Three uprights carry a frontal blow past a fragile sonar dome to its mounting ring, about 3 kN along each. Measure radii from the sonar's axis and heights from its mounting face. The dome's wall is 25 mm in radius at most, and nothing may stand outside 34 mm. The steel ring below lies between heights 9 and 13 mm, and has notches 4.2 mm wide, open outward from 29.9 mm radius. Above, a steel shield lies between 78 and 84 mm, with 8 mm wide arms that end at 29.9 mm radius and need something to rest on. Ring and shield are of weldable stainless steel. The sonar looks out between the uprights, so they should shade little of its circle. The head works in sewage, and 300 uprights are needed a year.

The upright stands edge-on to the beam: 4 mm thick and 8 mm deep. Seen from the axis, their inner edges at 26 mm radius shade 12 of 163 mm, about 7% of the circle. It is laser-cut from 4 mm 316 sheet, which welds to both neighbours.

The deep part runs from 26 to 34 mm radius, 1 mm clear of the dome. At each end it steps back to a 4 mm tab on the outer side. The lower tab drops into the ring's notch and the upper one stands outside the shield's arm, so the tabs locate the frame for welding and the shoulders take the push.

Under 3 kN the section bears 3,000 / 32 = 94 MPa. The shoulder is loaded 2 mm off centre, which adds 6,000 / 42.7 = 141 MPa. The sum passes the roughly 205 MPa yield of annealed 316, so the worst blow may leave a slight bend. I accept that for the thinner shadow.

CAD program (CadQuery, mm):

```python
"""Guard rib. Stands edge-on to the beam. In its own frame X is outward from the sonar's axis and Y along it."""

import cadquery as cq

SONAR_L = 77
SONAR_FLANGE_D = 68
SONAR_FLANGE_T = 5
GUARD_T = 4
GUARD_RIB_W = 8
GUARD_TAB = 4
GUARD_GAP = 1
SHIELD_T = 6
DOME_FLANGE_T = 4
DOME_FLANGE_TO = SONAR_FLANGE_T + DOME_FLANGE_T
GUARD_R, GUARD_FROM, SHIELD_Z = SONAR_FLANGE_D / 2, DOME_FLANGE_TO + GUARD_T, SONAR_L + GUARD_GAP

rib = (
    cq.Workplane("XY")
    .polyline([
        (GUARD_R, DOME_FLANGE_TO + 0.2),
        (GUARD_R, SHIELD_Z + SHIELD_T),
        (GUARD_R - GUARD_TAB, SHIELD_Z + SHIELD_T),
        (GUARD_R - GUARD_TAB, SHIELD_Z),
        (GUARD_R - GUARD_RIB_W, SHIELD_Z),
        (GUARD_R - GUARD_RIB_W, GUARD_FROM),
        (GUARD_R - GUARD_TAB, GUARD_FROM),
        (GUARD_R - GUARD_TAB, DOME_FLANGE_TO + 0.2),
    ])
    .close()
    .extrude(GUARD_T / 2, both=True)
)

result = rib
```
